- The part is the abutment for a belt tensioner under a linear axis. An M6 nut turns against its underside and draws a stud, and with it the motor, downward.
- Lengths count from the rear face of the motor plate, widths from the stud's centre line.
- Motor plate: its lower edge is flat and reaches from 0 to 12 mm. Two M4 threads, 8.3 deep, open downward in it at 6, 6 either side of the centre line.
- Stud: M6, vertical, at 24.
- Belt cover: plastic, from 12 to 50 and 91 wide, its floor level with the motor plate's edge at 12 and rising by 1 degree from there. It must not carry the load. Its slot for the stud, 7.5 wide, ends at 28 and should be closed.
- Load: two belt strands at 40 N each, so the nut pushes up with 80 N.
- A 10 mm spanner needs to swing below.
- Clean room; 600 axes a year, one each.

The nut pushes up at 24 mm, but the motor plate ends at 12, so this part is a short cantilever with a 12 mm lever.

It is 3 mm stainless 304, 24 wide. At the motor plate's edge the stress is 80·12/(24·3²/6) = 27 N/mm², far below yield, which leaves room for a heavy hand on the spanner. It bends by about a hundredth of a millimetre. The belt cover's floor is already 0.2 away at the stud, so the plastic stays unloaded. Stainless also stands the nut turning on it and needs no coating that could wear off.

The length of 33 covers the stud slot with 5 to spare, and the width laps it by 8 on each side. The stud passes through a 6.6 hole. Two countersunk M4 screws hold the plate; their heads lie flush, so the spanner swings over a flat face.

The blank is laser-cut, then the screw holes are drilled and countersunk in a jig. The outer corners have a 9 mm radius, the inner ones 2.

The part in FreeCAD (millimetres):

```python
"""Tension plate."""

import FreeCAD as App
import Part
from FreeCAD import Vector

PLATE_T = 12
STUD_Y = 12
TENSION_W, TENSION_L, TENSION_T, TENSION_SCREW_X = 24, 33, 3, 6
BOTH = (-1, 1)
CLEAR = {3: 3.4, 4: 4.5, 5: 5.5, 6: 6.6}
SUNK_HEAD = 2.24  # ISO 10642, times the thread


def sunk(at, m, depth):
    """A clearance hole upwards from its mouth, with a 90 degree countersink."""
    r, head_r = CLEAR[m] / 2, SUNK_HEAD * m / 2
    hole = Part.makeCylinder(r, depth, at)
    sink = Part.makeCone(head_r, r, head_r - r, at)
    return hole.fuse(sink)


plate = Part.makeBox(TENSION_W, TENSION_L, TENSION_T, Vector(-TENSION_W / 2, 0, 0))
for y, r in [(0, 2), (TENSION_L, 9)]:
    corners = [e for e in plate.Edges
               if e.BoundBox.ZLength > TENSION_T / 2
               and abs(abs(e.CenterOfMass.x) - TENSION_W / 2) < 0.01
               and abs(e.CenterOfMass.y - y) < 0.01]
    plate = plate.makeFillet(r, corners)

# fixing screws
for s in BOTH:
    plate = plate.cut(sunk(Vector(s * TENSION_SCREW_X, PLATE_T / 2, 0), 4, TENSION_T))

# stud
plate = plate.cut(Part.makeCylinder(CLEAR[6] / 2, TENSION_T, Vector(0, PLATE_T + STUD_Y, 0)))

result = plate.removeSplitter()
Part.show(result)
```
